A camera head has two drive boxes at right angles, one lying and one standing on its end. Design the piece that joins them in the corner between; 1,000 a year.

Datum is the corner where the two box faces would meet. Each box offers a flat end 55 mm wide with a 3/8"-16 thread, 13 mm deep, and two 3 mm dowels, 16 mm to either side of it across the corner, standing out 4 mm. The standing box's thread is 28.5 mm from the corner, the lying box's 38.5 mm. The screws are 15.9 mm long with heads 16 mm across and 3 mm high.

The camera hangs far out to one side and bends the joint with up to 3.8 N m. A box must come off with one hand key. Rental use, dry weather.

An L of constant section suits an extrusion: the legs and the gusset in the corner come with the bar, whose legs are 8 mm thick so that the outer faces can be milled down to leave 7 mm. It is sawn to 38 mm, milled and powder coated, with the dowel holes plugged: the dowels have 0.05 mm of play in them, and a coat of 0.06 mm on the walls would take 0.12 mm. The metal is 6061-T6.

Both legs are 55 mm long and get the same pocket and slot. The pocket, 4 mm deep, leaves 3 mm under the screw's head, so 12.9 mm of a 15.9 mm screw reaches into the box, and the 3 mm head lies below the surface. The pocket is 26 mm wide, so the dowels at ±16 stay in the full 7 mm, in holes 4.5 mm deep. The slot doesn't locate anything; the dowels do, and their holes are drilled in a jig so that neither box sits twisted. The right angle between the boxes comes from the outer faces. An extruded corner may be 1° out, which is 1 mm over a 55 mm leg, so both faces are milled square in one clamping.

The weakest section runs through pocket, slot and dowel holes. Its modulus is about 109 mm³, so 3.8 N m gives 35 MPa, far below the yield of 6061-T6.

The part in OpenSCAD (millimetres):

```openscad
// Corner bracket.

$fn = 96;

LEAD_IN = 0.3;
DRILL_POINT = 140;
DOWEL_AT = 16;
DOWEL_HOLE = 4.5;
DOWEL_BORE = 3.05;
BRACKET_LEG = 55;
BRACKET_W = 38;
BRACKET_T = 7;
BRACKET_R = 6;
GUSSET = 10;
GUSSET_R = 6;
BRACKET_END_R = 4;
POCKET_FROM = 19.5;
POCKET_TO = 52;
POCKET_W = 26;
POCKET_R = 4.5;
POCKET_DEPTH = 4;
TILT_MOUNT = 28.5;  // the two screws, from the corner
PAN_MOUNT = 38.5;
MOUNT_SLOT = 9.8;
eps = 0.01;

// A blind hole that goes down from z = 0.
module drilled(d, depth, chamfer_by) {
    rotate_extrude()
        polygon([
            [0, eps],
            [d / 2 + chamfer_by, eps],
            [d / 2 + chamfer_by, 0],
            [d / 2, -chamfer_by],
            [d / 2, -depth],
            [0, -depth - d / 2 / tan(DRILL_POINT / 2)]
        ]);
}

// What a fillet of radius r takes off a corner at [r, r].
module corner_waste(r) {
    difference() {
        square(r + eps);
        circle(r);
    }
}

module bracket_profile() {
    t = BRACKET_T;
    g = BRACKET_T + GUSSET;
    difference() {
        offset(r = -GUSSET_R) offset(delta = GUSSET_R)
            polygon([
                [0, 0], [0, -BRACKET_LEG], [t, -BRACKET_LEG], [t, -g],
                [g, -t], [BRACKET_LEG, -t], [BRACKET_LEG, 0]
            ]);
        translate([BRACKET_R, -BRACKET_R])
            mirror([1, 0]) corner_waste(BRACKET_R);
    }
}

// All that is cut from one leg, with its outer face on z = 0 and the leg along +x.
module leg_cuts(screw) {
    // rounded end
    translate([0, 0, -BRACKET_T - eps])
        linear_extrude(BRACKET_T + 2 * eps)
            for (s = [0, 1])
                mirror([0, s])
                    translate([BRACKET_LEG - BRACKET_END_R, BRACKET_W / 2 - BRACKET_END_R])
                        corner_waste(BRACKET_END_R);

    // pocket on the inside
    translate([(POCKET_FROM + POCKET_TO) / 2, 0, -BRACKET_T - 1])
        linear_extrude(POCKET_DEPTH + 1)
            offset(r = POCKET_R)
                square([POCKET_TO - POCKET_FROM - 2 * POCKET_R, POCKET_W - 2 * POCKET_R], center = true);

    // slot for the screw
    translate([0, 0, -BRACKET_T])
        linear_extrude(BRACKET_T + eps)
            hull()
                for (x = [TILT_MOUNT, PAN_MOUNT])
                    translate([x, 0]) circle(d = MOUNT_SLOT);

    // dowel holes
    for (s = [-1, 1])
        translate([screw, s * DOWEL_AT, 0])
            drilled(DOWEL_BORE, DOWEL_HOLE, LEAD_IN);
}

difference() {
    rotate([90, 0, 0])
        linear_extrude(BRACKET_W, center = true)
            bracket_profile();
    leg_cuts(TILT_MOUNT);
    rotate([0, 90, 180]) leg_cuts(PAN_MOUNT);
}
```
